- Leads 3 litres of air a second from a robot vacuum's fan to slots in its rear wall.
- Datum: body centre on the ground; x left, y rearward, z up.
- Fan outlet: at x 33.8, facing left, y 33 to 45, z 17.5 to 42.
- Slots: 15 across the rear, z 55 to 69; the wall's inside has a radius of 138 at z 19, and leans in by 1 degree above, up to an inside corner of radius 7 under the deck.
- Chassis floor at z 14, deck underside at z 78; both may close the duct. On the floor stands a cross 19.2 x 11.2, 2.5 high, centred at x 46, y 39.5.
- Wheel motor with its board and sensor: x 31 to 72, from y 53 rearward, top at z 65.7. When the wheel drops, they swing forward to y 50.
- Lid arm at x 58.9, beside the fan.
- Battery box: roof at z 52.8, with holes 8 x 6 at x ±26, y 117.
- Warm, filtered air. 100,000 a year.

The air has to climb over the wheel motor, so the duct has three parts: a riser beside the fan, a flat run above the motor, and a well on the battery box behind the slots.

The riser is about 21 x 12 inside. At 3 litres a second the air runs there at 12 m/s, which costs some 85 Pa if all its speed is lost. The run starts at z 66.5, 0.8 above the motor's board, and is 9.9 high inside.

A closed tube of this shape could not be moulded in one piece. The duct is therefore open at the top, at the riser's foot and at the rear, and deck, chassis and rear wall close it. It stands 0.1 below the deck without a seal, so a little air leaks inside the body. Far more leaks at the fan: the riser stands 0.5 to 1.4 off the outlet, and its inlet goes on down to the floor, 2 below the outlet's wall. Through these 75 mm2 some 0.5 litres a second escape at 85 Pa, a sixth of the air. The fan's designer is therefore asked for a frame of soft foam, 2 thick, stuck on the end of the outlet: 15 x 30 outside, with an opening of 12 x 24.5; the model still lacks it. Its lower bar is 4 high and presses on the floor; the riser squeezes the other three. The duct goes in before the lid, held 2 to the left until a key meets the box roof, so that it rubs on the foam only over the last 1.6.

ABS walls of 1.5 are enough. The riser's foot fits over the cross, and two keys enter the holes in the box roof, so the duct needs no screws.

The part in CadQuery (millimetres):

```python
"""Exhaust duct. Leads the air from the scroll to the vents. The chassis shuts it below, and the top shell above."""

from math import hypot, radians, tan
import cadquery as cq

DRAFT = 1
RIB_DRAFT = 0.6
SHUT_DRAFT = 3  # of edges along which cavity and core shut on each other
WALL = 2
THIN_COVE = 0.8
BODY_R = 140
BELLY = 12
SEAM_Z = 19
HEIGHT = 80
FLOOR = BELLY + WALL
DECK_Z = HEIGHT - WALL
CROWN_R = 9
FAN_Z = 47
SCROLL_MOUTH = 33.8
RISER_X, RISER_Y, DUCT_WALL, DUCT_Z, DUCT_INNER_X, WELL_X, WELL_Y = (SCROLL_MOUTH + 0.1, 58.2), (31.5, 47.4), 1.5, 66.5, 20, 41, 103
BOX_FRONT = 85
BOX_REAR = 123.5
BOX_Z = 51
BOX_Y = (BOX_FRONT + BOX_REAR) / 2
BOX_VENT_PITCH = 13
BOX_TOP = BOX_Z + 1.8


def shrunk(points, insets, z):
    """The corners at height z of a counterclockwise polygon, each side moved inwards by its own inset."""
    normals = []
    for a, b in zip(points, points[1:] + points[:1]):
        length = hypot(b[0] - a[0], b[1] - a[1])
        normals.append(((a[1] - b[1]) / length, (b[0] - a[0]) / length))
    result = []
    for i, (x, y) in enumerate(points):
        (ax, ay), (bx, by) = normals[i - 1], normals[i]
        a, b = insets[i - 1], insets[i]
        det = ax * by - ay * bx
        result.append(cq.Vector(x + (a * by - b * ay) / det, y + (b * ax - a * bx) / det, z))
    return result


def polyhedron(top, bottom):
    """A solid with flat sides between two polygons."""
    sides = [
        [top[i - 1], top[i], bottom[i], bottom[i - 1]]
        for i in range(len(top))
    ]
    faces = [
        cq.Face.makeFromWires(cq.Wire.makePolygon(points, close=True))
        for points in [top, bottom] + sides
    ]
    return cq.Solid.makeSolid(cq.Shell.makeShell(faces))


def corners(solid, way):
    """The sharp edges of a solid: its outside corners for way 1, its inside corners for -1."""
    result = []
    for edge in solid.Edges():
        faces = edge.ancestors(solid, "Face").Faces()
        if edge.Length() < 0.001 or len(faces) != 2:
            continue
        middle = edge.positionAt(0.5)
        a, b = [face.normalAt(middle) for face in faces]
        if a.cross(b).Length > 0.3:
            # Just off the edge, along one face's normal and against the other's, only an inside corner has material
            inside = solid.isInside(middle + (a - b) * 0.01)
            if inside == (way < 0):
                result.append(edge)
    return result


def rounded(solid, way, r, where=lambda point: True):
    """The solid with those of its outside or inside corners rounded whose middles lie where it says."""
    edges = [edge for edge in corners(solid, way) if where(edge.positionAt(0.5))]
    return cq.Workplane(obj=solid.fillet(r, edges)).solids().val()


def duct_body(inset):
    """The duct's outside, or the room in it: a riser beside the fan, a flat run over the wheel motor, and a well on the battery box."""
    (x0, x1), (y0, y1) = RISER_X, RISER_Y
    plan = [(x0, y0), (x1, y0), (x1, WELL_Y - 18), (WELL_X, WELL_Y + 2), (WELL_X, 150), (-WELL_X, 150), (-WELL_X, WELL_Y + 3), (DUCT_INNER_X - 14, WELL_Y - 4),
            (DUCT_INNER_X, WELL_Y - 18), (DUCT_INNER_X, y1 + 12), (x0, y1 + 2)]
    drafts = [RIB_DRAFT] * 3 + [SHUT_DRAFT] * 3 + [RIB_DRAFT] * 5  # the well's three sides are the steeper drafted
    top_z = DECK_Z - 0.1
    top = shrunk(plan, [inset] * len(plan), top_z)
    bottom = shrunk(plan, [inset + (top_z - FLOOR) * tan(radians(draft)) for draft in drafts], FLOOR)
    under_run = (
        cq.Workplane("XY", origin=(-80, y1 - 0.7 - inset, FLOOR - 1))
        .rect(160, WELL_Y + 6 - (y1 - 0.7) + 2 * inset, centered=False)
        .extrude(DUCT_Z + inset - (FLOOR - 1), taper=RIB_DRAFT)
    )
    under_well = (
        cq.Workplane("XY", origin=(-80, WELL_Y, FLOOR - 1))
        .box(160, 160 - WELL_Y, BOX_TOP + inset - (FLOOR - 1), centered=False)
    )
    return cq.Workplane(obj=polyhedron(top, bottom)).cut(under_run).cut(under_well).solids().val()


def duct_shapes():
    """The duct's outside and the room in it, with their corners rounded; those that face the scroll stay square outside."""
    between = lambda point: FLOOR + 1 < point.z < DECK_Z - 1
    free = lambda point: between(point) and (point.x > RISER_X[0] + 2 or point.y > RISER_Y[1])
    outside = rounded(rounded(duct_body(0), -1, THIN_COVE), 1, THIN_COVE + DUCT_WALL, free)
    room = rounded(rounded(duct_body(DUCT_WALL), -1, THIN_COVE + DUCT_WALL), 1, THIN_COVE, between)
    return cq.Workplane(obj=outside), cq.Workplane(obj=room)


def duct_inlet(reach=2):
    """Open down to the floor; the foam frame asked for on the fan's outlet is to seal it all round."""
    y0, y1 = RISER_Y[0] + DUCT_WALL + 0.8, RISER_Y[1] - DUCT_WALL - 0.9
    return (
        cq.Workplane("XY", origin=(RISER_X[0] - reach, y0, FLOOR))
        .rect(reach + 4, y1 - y0, centered=False)
        .extrude(FAN_Z - 4.5 - FLOOR, taper=RIB_DRAFT)
    )


def key(x, length, width):
    """A key under the well, narrower at its foot."""
    plane = cq.Plane(origin=(x, BOX_Y + BOX_VENT_PITCH, BOX_TOP), xDir=(1, 0, 0), normal=(0, 0, -1))
    return cq.Workplane(plane).rect(length, width).extrude(BOX_TOP - (BOX_Z + 0.2), taper=DRAFT)


# The room under the top shell: a drafted drum with a round edge
dome_r = BODY_R - WALL - 0.2
dome_z = DECK_Z + 0.2
dome = (
    cq.Workplane("XZ")
    .polyline([
        (0, FLOOR),
        (100, FLOOR),
        (100, SEAM_Z),
        (dome_r, SEAM_Z),
        (dome_r - (dome_z - SEAM_Z) * tan(radians(DRAFT)), dome_z),
        (0, dome_z),
    ])
    .close()
    .revolve(360, (0, 0, 0), (0, 1, 0))
    .edges("%CIRCLE and >Z")
    .fillet(CROWN_R - WALL + 0.5)
)

outside, room = duct_shapes()
duct = outside.cut(room).intersect(dome).cut(duct_inlet())

# Two keys stand in the holes of the battery box's roof
duct = duct.union(key(2 * BOX_VENT_PITCH, 7.6, 1.2)).union(key(-2 * BOX_VENT_PITCH, 1.2, 5.6))

result = duct
```
